Fixed hooks hold one lip of a 35 mm DIN rail. This sliding part holds the other, and a flat screwdriver draws it back. Millimetres: x outward from the rail's centre, depth back from its front face.

- Lip: 1 thick, edge at x 17.5. It must push the part aside as the base is pressed on, then be held without play.
- Channel: 12.4 wide, depth 1.2 to 5.5; its middle groove, 4.4 wide, starts at depth 0. Four guide lips, 3 long at x 27.5 and 39, start at depth 2.5 and leave 10 between them. The part must get in past them.
- Coil spring: 3.6 outside, 2.5 inside, 12.5 long, seated on a 3.6 wide post at x 39 to 41. About 8 N, or 14 N drawn.
- Two teeth at x 43.8 to 45, 10.2 apart, must end the draw at 2.3. They are on the housing, which goes on after this part.
- Base ends at x 45, wiring duct starts at 55.
- Indoors, 55 °C; 100,000 a year.

Pressing the base onto the rail has to drive this part outward. Two cheeks are bent down from the 1 mm plate and end in 45° ramps, on which the lip slides.

Once home, the plate reaches 1.5 mm behind the lip, and the 2.3 mm draw clears it by 0.8 mm. An embossed cone meets the lip's rear edge with a 45° flank. It turns part of the spring's 8 N into a pull toward the base, which takes up the play.

The cone bears on a small spot and the ramps scrape over steel, so the stamping is C45, hardened to 44 HRC after bending. It is zinc plated against rust, then baked, because plating can embrittle steel this hard.

Edge notches sit 5 mm inward of the guide lips. The latch drops in drawn out by 5 mm and slides home; the teeth then allow only 2.3 mm, so it can't fall out.

The spring sits in a window on a 2.1 mm tongue. An 8 × 2.8 mm eye outside the base takes the screwdriver.

The model, in build123d:

```python
"""Rail latch. x is as in the brief; z runs forward from the plate's rear face, which lies at depth 2.4."""

from build123d import *

PLAY = 0.2
RIB = 1.2
CUT = Mode.SUBTRACT
RAIL_W = 35
RAIL_H = 7.5
RAIL_T = 1
CATCH_X = 16
SOLE = 2
LENGTH = 90
END = LENGTH / 2
LATCH_Z = 5.1
LATCH_W = 12
LATCH_T = 1
LATCH_END = 50
EYE_RIM = 1.6
EYE_L = 2.8
EYE_W = 8
DRAW, OVERRUN, BAYONET, LIPS_X, LIP_L, LIP_W = 2.3, 0.4, 5, (27.5, 39), 3, 1.2
RAMP_L = 2.1
RAMP_Z = (-1, SOLE - LATCH_Z)
LATCH_R = 1.5
RAMP_X = CATCH_X, LIPS_X[0] - LIP_L / 2 - BAYONET - 0.5
WEDGE_D, WEDGE_H = 2, 1.1  # an embossed cone, whose flank bears on the rail's edge
WEDGE_X = RAIL_W / 2 + WEDGE_D / 2 + LATCH_Z + LATCH_T + WEDGE_H - (RAIL_H - RAIL_T)
LATCH_SEAT, LATCH_TONGUE, POST_X = 26.5, 3.5, (39, 41)
LATCH_SPRING_D = 3.6


def span(middle, size):
    return middle - size / 2, middle + size / 2


def patch(u, v, mode=Mode.ADD):
    """A rectangle between two pairs of limits, in the open sketch."""
    with Locations((sum(u) / 2, sum(v) / 2)):
        Rectangle(abs(u[1] - u[0]), abs(v[1] - v[0]), mode=mode)


def bent_strip(plane, path, thickness, radius, width):
    """Strip metal bent along a centre line."""
    with BuildPart() as strip:
        with BuildSketch(plane):
            with BuildLine():
                FilletPolyline(*path, radius=radius + thickness / 2)
            trace(line_width=thickness)
        extrude(amount=width / 2, both=True)
    return strip.part


def latch_outline():
    """The latch's flat back: nose, notches for the lips and teeth, eye, and the spring's window, whose end stops on the spring's post."""
    nose = LATCH_W - 2 * (LATCH_R + LATCH_T)
    notches = [((RAMP_X[1], RAMP_X[1] + 1.5), LATCH_R + 1.5 * LATCH_T), *[(span(x - BAYONET, LIP_L + 0.6), LIP_W) for x in LIPS_X],
               ((END - RIB - DRAW, END + OVERRUN + PLAY), LIP_W)]
    with BuildSketch() as outline:
        patch((RAMP_X[1] + 1, LATCH_END), span(0, LATCH_W))
        fillet(outline.vertices().group_by(Axis.X)[-1], 3)
        patch((CATCH_X, LATCH_SEAT), span(0, nose))
        for (a, b), depth in notches:
            with Locations(((a + b) / 2, 0)), GridLocations(0, LATCH_W, 1, 2):
                RectangleRounded(b - a, 2 * depth, 0.4, mode=CUT)
        patch((LATCH_SEAT, POST_X[1] + OVERRUN), span(0, LATCH_SPRING_D + 1), CUT)
        patch((LATCH_SEAT, LATCH_SEAT + LATCH_TONGUE), span(0, 2.1))
        fillet([v for v in outline.vertices() if abs(v.Y) < LATCH_SPRING_D / 2 + 0.6], 0.4)
        with Locations((LATCH_END - EYE_RIM - EYE_L / 2, 0)):
            SlotOverall(EYE_W, EYE_L, rotation=90, mode=CUT)
    return outline.sketch


cheek, (high, low) = (LATCH_W - LATCH_T) / 2, RAMP_Z
with BuildPart() as latch:
    # two cheeks, ramped to ride over the rail's lip
    path = [(-cheek, low), (-cheek, LATCH_T / 2), (cheek, LATCH_T / 2), (cheek, low)]
    add(bent_strip(Plane.YZ.offset(sum(RAMP_X) / 2), path, LATCH_T, LATCH_R, RAMP_X[1] - RAMP_X[0]))
    with BuildSketch(Plane.XZ):
        Polygon((CATCH_X, high), (CATCH_X, low), (CATCH_X + RAMP_L, low), align=None)
    extrude(amount=LATCH_W, both=True, mode=CUT)
    extrude(latch_outline(), LATCH_T)
    for z, mode in ((LATCH_T, Mode.ADD), (0, CUT)):
        with Locations((WEDGE_X, 0, z + WEDGE_H / 2)):
            Cone(WEDGE_D / 2 + WEDGE_H, WEDGE_D / 2, WEDGE_H, mode=mode)

result = latch.part
```
